Three parallel spindles in a boring head must turn at the same speed, 2,880 rpm, each outer one driven by the middle one and turning against it. The outer axes are 24.74 mm from the middle axis and 48 mm from each other. One identical gear goes on each spindle, so we need 1,200 a year. The spindle is 10.01 mm in diameter with a 3 mm wide key whose top is 6.2 mm from the axis. Between the bearings there is 47 mm of length, and spacers will fill whatever the gear leaves. The greased chamber gives each gear a space 31 mm across. Size the teeth for the motor's full 3.6 N·m passing through one mesh.

Equal speeds need equal gears with a pitch diameter close to 24.74 mm. Twenty teeth of module 1.25 give 25 mm. A profile shift of −0.1 on each gear brings the centres to 24.74 mm, and thinned teeth leave about 0.15 mm of backlash. The outside is 27.25 mm, which clears the chamber by 1.9 mm.

The tooth force is 3.6 / 0.0124 = 290 N. On a 12 mm face, with a form factor of 0.3, the root stress is 290 / (12 × 1.25 × 0.3) = 64 MPa. Bending is easy; constant running contact at this speed is what wears teeth. So the gear is 16MnCr5, hobbed and then case hardened.

The bore is ground to 10 mm after hardening, for a light press on the spindle. The broached keyway reaches 6.4 mm from the axis, 0.2 mm above the key, and leaves about 4.2 mm of steel below the tooth root.

The part in FreeCAD (millimetres):

```python
"""Gear. Involute teeth at 20 degrees; one tooth and the keyway lie on +x."""

from math import acos, cos, degrees, pi, radians, sin, tan
import FreeCAD as App
import Part
from FreeCAD import Vector

MODULE, TEETH, SHIFT, BACKLASH, GEAR_W, GEAR_BORE = 1.25, 20, -0.1, 0.15, 12, 10
GEAR_D = MODULE * (TEETH + 2 + 2 * SHIFT)
KEY_W = 3
KEY_ROOF = 6.4


def polar(r, angle):
    return Vector(r * cos(radians(angle)), r * sin(radians(angle)), 0)


def spline(points):
    curve = Part.BSplineCurve()
    curve.interpolate(points)
    return curve.toShape()


pitch_r, tip_r, slope = MODULE * TEETH / 2, GEAR_D / 2, radians(20)
base_r, root_r = pitch_r * cos(slope), tip_r - 2.25 * MODULE
involute = lambda r: tan(acos(base_r / r)) - acos(base_r / r)
half = (pi / 2 + 2 * SHIFT * tan(slope) - BACKLASH / 2 / MODULE) / TEETH + involute(pitch_r)
flank = [(r, degrees(half - involute(r))) for r in (base_r + (tip_r - base_r) * k / 4 for k in range(5))]
root_angle, relief_angle = degrees(half) + 2, degrees(half) + 0.3
pitch_angle = 360 / TEETH

outline = []
for i in range(TEETH):
    mid = i * pitch_angle
    rising = [polar(r, mid - a) for r, a in flank]
    falling = [polar(r, mid + a) for r, a in reversed(flank)]
    root_start = polar(root_r, mid - root_angle)
    relief_start = polar(root_r + 0.3, mid - relief_angle)
    tip = polar(tip_r, mid)
    relief_end = polar(root_r + 0.3, mid + relief_angle)
    root_end = polar(root_r, mid + root_angle)
    outline += [
        Part.makeLine(root_start, relief_start),
        Part.makeLine(relief_start, rising[0]),
        spline(rising),
        Part.makeLine(rising[-1], tip),
        Part.makeLine(tip, falling[0]),
        spline(falling),
        Part.makeLine(falling[-1], relief_end),
        Part.makeLine(relief_end, root_end),
        Part.Arc(
            root_end,
            polar(root_r, mid + pitch_angle / 2),
            polar(root_r, mid + pitch_angle - root_angle),
        ).toShape(),
    ]

bore = Part.makeCylinder(GEAR_BORE / 2, GEAR_W)
keyway = Part.makeBox(KEY_ROOF, KEY_W, GEAR_W, Vector(0, -KEY_W / 2, 0))

gear = Part.Face(Part.Wire(outline)).extrude(Vector(0, 0, GEAR_W))
result = gear.cut(bore.fuse(keyway))
Part.show(result)
```
